I need the beam that serves as both side members and the bridge of a small gantry, 900 a year. It is 500 mm long. A ball rail, 9 mm wide and 500 mm long, sits on the centre line of one face, with M3 screws every 20 mm, the first 10 mm from the end. Their tips reach 5 mm below the face. The bridge uses its other three faces for brackets on M4 screws, and some of these must slide along to tension belts.

All screws go into our stock nuts: a collar 5.8 mm wide and 1.3 mm high, on a body 10 mm wide and 3.1 mm thick with 1 mm bevels on its lower edges. As the bridge, the beam is held 490 mm apart and carries a 0.45 kg head. It may sag 0.05 mm at the middle. Indoor use.

Brackets that slide and nuts on every face call for a continuous slot in all four, so this is extruded 6063, sawn to 500 mm. No hole has to be drilled.

The section is 20 x 20 mm. Its second moment is about 7,100 mm⁴, so 4.4 N at the middle of 490 mm bends it 0.02 mm, under half the limit.

Each slot opens 6.2 mm wide for the 5.8 mm collar. The lips are 1.6 mm thick, so the 1.3 mm collar stays below the face and the screw can clamp. Behind them the slot is 11 mm wide, then tapers to 5.6 mm at 6.1 mm deep, following the nut's bevels and clearing the screw tips by 1.1 mm. The slot's edges are rounded 0.4 mm, which leaves the 9 mm rail a flat of 1 mm on each side. A 4.2 mm hole runs through the core.

The part in build123d (millimetres):

```python
"""Profile."""

from build123d import *

CUT = Mode.SUBTRACT
PROFILE, LENGTH, PROFILE_R = 20, 500, 1.5
SLOT, LIP, SLOT_W, SLOT_WALL, SLOT_DEEP, SLOT_FLOOR, CORE_HOLE = 6.2, 1.6, 11, 1.8, 6.1, 5.6, 4.2
SLOT_R = 0.4


def slot_outline():
    """One half of a T-slot, from the face inward: (across the slot, from the profile's centre)."""
    face = PROFILE / 2
    return [(SLOT / 2, face), (SLOT / 2, face - LIP), (SLOT_W / 2, face - LIP), (SLOT_W / 2, face - LIP - SLOT_WALL), (SLOT_FLOOR / 2, face - SLOT_DEEP)]


with BuildPart() as profile:
    with BuildSketch(Plane.YZ) as section:
        RectangleRounded(PROFILE, PROFILE, PROFILE_R)
        with PolarLocations(0, 4):
            Polygon(*slot_outline()[::-1], *[(-u, v) for u, v in slot_outline()], align=None, mode=CUT)
        fillet([v for v in section.vertices() if min(abs(v.X), abs(v.Y)) < SLOT_W / 2 + SLOT_R], SLOT_R)
        Circle(CORE_HOLE / 2, mode=CUT)
    extrude(amount=LENGTH / 2, both=True)

result = profile.part
```
